Grip panel for one side of a pocket knife, carrying its badge. Datum: midway between pivots, on the liner; Y toward the opening side, mm.

- Outline follows the liner. Back: (−24, −7.6), (−12, −8.3), (0, −8.3), (12, −7.9), (23, −7.2). Rim, same x: 3.3, 3.2, 3.3, 3.5, 3.7.
- Bolster seams: (−32.2, −6.6) to (−31.1, 3.5); (31.8, −6.4) to (31.3, 3.8). Bolsters are 2.0 high, crowned 16 radius, edges rounded 1.
- Centre pin (0, −5.8): shank 2.46, head 3.2. Rivets (−27.5, −2), (27.5, −1.8): shank 1.6, head 2.3. Heads seat 1.7 above the liner.
- Badge at (13.6, −2.1), turned 1°: face 18.8 × 4.4, 45° sides, 0.4-thick flange 22 × 7.6, 1.2 high overall, hollow behind; stands 0.2 proud.
- Height 2.5 at most.
- Wet hands, sweat, oil.
- 100,000 a year.

Sweat and oil rule out anything that swells, and the volume pays for a mould, so the panel is injection-moulded acetal. Its back is flat for the parting line.

The ends copy the bolsters' height and crown, with 0.1 mm of play at each seam. Between them the crown would rise to 3 mm. It is cut off flat at 2.3 mm, which keeps the handle slim and gives the badge a level field.

For wet hands, 42 shallow grooves cross the field, slanted 35° from square and 1.2 mm apart along the handle. They are 0.08 mm deep, with the last three 0.15 mm. They are moulded in, except over the badge's flange, where the hot tool that closes the recess presses them, so they need no extra operation.

Pin heads sit in counterbores 0.6 mm deep and 0.2 mm wider than the heads. The shank holes are 2.6 and 1.7 mm.

Acetal takes no common glue, so the badge is trapped. Its recess is moulded open with a raised lip, which a hot tool closes over the flange. That leaves 1.3 mm of plastic beneath the flange and 0.6 mm above it, or 0.45 mm where the three deeper grooves cross.

CAD program (CadQuery, mm):

```python
"""Near scale. As staked: the rim of its recess is closed over the shield's flange."""

from math import cos, radians, sin, sqrt, tan
import cadquery as cq

RIGHT, LEFT = 1, -1
PIVOT_X = 35.5
PIVOT_TO_BACK = 6  # and to each spine, so that an open blade is flush with the back
BACK_RISE = {RIGHT: 6, LEFT: 9.5}  # degrees at each end of the serpentine back
ROWS = [  # x, back, rim, crown of the scale before its face is flatted
    (-24, -7.6, 3.3, 2.8), (-12, -8.3, 3.2, 3), (0, -8.3, 3.3, 3), (12, -7.9, 3.5, 3), (23, -7.2, 3.7, 2.8)]
CENTRE_PIN = (0, -5.8)
RIVETS = [(-27.5, -2), (27.5, -1.8)]
BOLSTER_IN = 4
BOLSTER_DROP = 1.1  # its middle line lies below the pivot
BOLSTER_TAPER = 3  # degrees a side
BOLSTER_T = 2
CROWN_R, EDGE_R = 16, 1  # bolsters and scales alike
SCALE_T = 2.3
SEAM_PLAY = 0.1  # between a scale and each bolster
SAW_COUNT, SAW_PITCH, SAW_ANGLE = 42, 1.2, 35  # saw-cut grip
SAW_W, SAW_DEPTH = 0.7, 0.08
SAW_DEEP, SAW_DEEP_COUNT = 0.15, 3  # the last cuts, at the shield's right end
SHIELD_AT, SHIELD_ANGLE = (13.6, -2.1), 1
SHIELD_L, SHIELD_W, SHIELD_PROUD = 18.8, 4.4, 0.2  # its face, whose bevelled rim stands above the scale
SHIELD_T, SHIELD_RISE, SHIELD_FLANGE = 0.4, 0.8, 0.8  # its face is embossed above a flange that the scale is staked over
SHIELD_Z = SCALE_T + SHIELD_PROUD - SHIELD_RISE - SHIELD_T
CENTRE_HOLE = 2.6  # as moulded in the scales
CENTRE_HEAD = 3.2
RIVET_HOLE = 1.7
RIVET_HEAD = 2.3
HEAD_SEAT = 1.7
HEAD_PLAY = 0.2


def at_end(end, x, y, angle):
    """A point given from a pivot, x outward, in a frame that rises by angle."""
    a = radians(angle)
    return cq.Vector(end * (PIVOT_X + x * cos(a) - y * sin(a)), x * sin(a) + y * cos(a))


def bolster_corner(x, side):
    """A point on the bolster's rim (1) or back (-1), x outward from the pivot."""
    half = PIVOT_TO_BACK / cos(radians(BOLSTER_TAPER)) - BOLSTER_DROP - x * tan(radians(BOLSTER_TAPER))
    return x, side * half - BOLSTER_DROP


SEAMS = {end: [at_end(end, *bolster_corner(-BOLSTER_IN, side), BACK_RISE[end] - BOLSTER_TAPER) for side in (-1, 1)] for end in (LEFT, RIGHT)}
STATIONS = [(*SEAMS[LEFT], BOLSTER_T), *((cq.Vector(x, back), cq.Vector(x, rim), crown) for x, back, rim, crown in ROWS), (*SEAMS[RIGHT], BOLSTER_T)]


def scale_section(back, rim, crown):
    across = rim - back
    half = across.Length / 2
    side = crown - CROWN_R + sqrt(CROWN_R**2 - half**2)
    plane = cq.Plane(origin=(back + rim) * 0.5, xDir=across, normal=across.cross(cq.Vector(0, 0, 1)))
    outline = (
        cq.Workplane(plane)
        .moveTo(-half, side)
        .lineTo(-half, 0)
        .lineTo(half, 0)
        .lineTo(half, side)
        .threePointArc((0, crown), (-half, side))
        .close()
    )
    return outline.val().fillet2D(EDGE_R, outline.vertices(">Z").vals())


def plain_scale():
    """Crowned like the bolsters at its ends, with a flat saw-cut field between them."""
    inward = [cq.Vector(SEAM_PLAY, 0), *[cq.Vector()] * len(ROWS), cq.Vector(-SEAM_PLAY, 0)]
    sections = [scale_section(back + step, rim + step, crown) for (back, rim, crown), step in zip(STATIONS, inward)]
    field = cq.Workplane("XY", origin=(0, 0, SCALE_T))
    scale = cq.Workplane(obj=cq.Solid.makeLoft(sections)).cut(field.box(100, 100, 10, centered=(True, True, False)))

    angle = radians(SAW_ANGLE)
    cuts = cq.Workplane("XY")
    for i in range(SAW_COUNT):
        x = ((SAW_COUNT - 1) / 2 - i) * SAW_PITCH
        depth = SAW_DEEP if i < SAW_DEEP_COUNT else SAW_DEPTH
        plane = cq.Plane(origin=(x, SHIELD_AT[1], SCALE_T), xDir=(cos(angle), sin(angle), 0), normal=(sin(angle), -cos(angle), 0))
        cuts.add(
            cq.Workplane(plane)
            .polyline([(0, -depth), (0.6 * SAW_W, 0.2 * depth), (-0.6 * SAW_W, 0.2 * depth)])
            .close()
            .extrude(SHIELD_L / 2, both=True)
        )
    scale = scale.cut(cuts)

    for places, hole, head in (([CENTRE_PIN], CENTRE_HOLE, CENTRE_HEAD), (RIVETS, RIVET_HOLE, RIVET_HEAD)):
        scale = scale.copyWorkplane(field).pushPoints(places).cboreHole(hole, head + HEAD_PLAY, SCALE_T - HEAD_SEAT)
    return scale


def shield_outline(wider=SHIELD_RISE + SHIELD_FLANGE):
    """The shield's face, made wider all round; left out, out to the edge of its flange."""
    return cq.Workplane("XY").slot2D(SHIELD_L + 2 * wider, SHIELD_W + 2 * wider)


def make_shield():
    flange = shield_outline().extrude(SHIELD_T)
    embossing = shield_outline(SHIELD_RISE).extrude(SHIELD_RISE, taper=45)
    return flange.union(embossing.translate((0, 0, SHIELD_T))).cut(embossing)


shield = make_shield().rotate((0, 0, 0), (0, 0, 1), SHIELD_ANGLE).translate((*SHIELD_AT, SHIELD_Z))

result = plain_scale().cut(shield)
```
